An umbrella holder stands on the end of a trolley's grip, and this part ties its stem to the grip tube. The grip is 25 mm in diameter, and the part goes on over its end.

Measure from the point where the stem's axis crosses the grip's axis. The stem has an M10 × 1 thread from 13.5 to 32 mm out. Its 7 mm point passes through a hole in the grip and bears on a solid plug inside, 6 mm from the grip's axis. Screwing the stem in must pull this part tight against the far side of the grip. The grip ends 22 mm outboard of the stem, and the holder's base begins 58 mm up the stem.

Wind on the umbrella bends the stem; that load isn't settled, so give the thread more than one diameter of length. It is visible and gets wet. 1,500 a year.

The part works as a ring in tension: the stem pushes on the plug, and the ring is drawn up against the grip from below. One threaded hole therefore both clamps the ring and holds the stem.

The bore is 25.5 mm, which slides over the 25 mm grip. The ring is 33 mm outside and 16 mm wide, so 3.75 mm of wall surrounds the grip. A boss 17 mm across rises to 27 mm from the centre. That gives the M10 × 1 thread 14 mm of length, 1.4 diameters, and leaves at least 3 mm of metal round it. Radii of 4.5 mm lead the boss into the ring, where the pull turns round the grip.

It is milled from 6061-T6 as a flat profile, then drilled and threaded from the top, tumbled and polished. At this volume the outline doesn't justify a die. How much wind the thread bears is to be tested.

The part in CadQuery (millimetres):

```python
"""Umbrella eye.

The origin is the ring's centre, on one flat face. The stem's axis runs along Y at z = EYE_T / 2.
Once clamped, the ring's centre lies 0.25 mm up the stem from the grip's axis.
"""

import cadquery as cq

TUBE_D = 25
EYE_D, EYE_BORE, EYE_T, EYE_BOSS, EYE_TOP, EYE_R = 33, TUBE_D + 0.5, 16, 17, 27, 4.5
STEM_D = 10

boss = (
    cq.Workplane("XY")
    .center(0, EYE_TOP / 2)
    .rect(EYE_BOSS, EYE_TOP)
    .extrude(EYE_T)
    .edges("|Z")
    .fillet(2)
)
bore = cq.Workplane("XY").circle(EYE_BORE / 2).extrude(EYE_T)
stem = cq.Workplane("XZ").center(0, EYE_T / 2).circle(STEM_D / 2).extrude(-EYE_TOP)

result = (
    cq.Workplane("XY")
    .circle(EYE_D / 2)
    .extrude(EYE_T)
    .union(boss)
    .edges("|Z")
    .edges(cq.selectors.BoxSelector((-EYE_D, EYE_D / 4, 0), (EYE_D, EYE_D / 2, EYE_T)))
    .fillet(EYE_R)
    .cut(bore)
    .cut(stem)
)
```
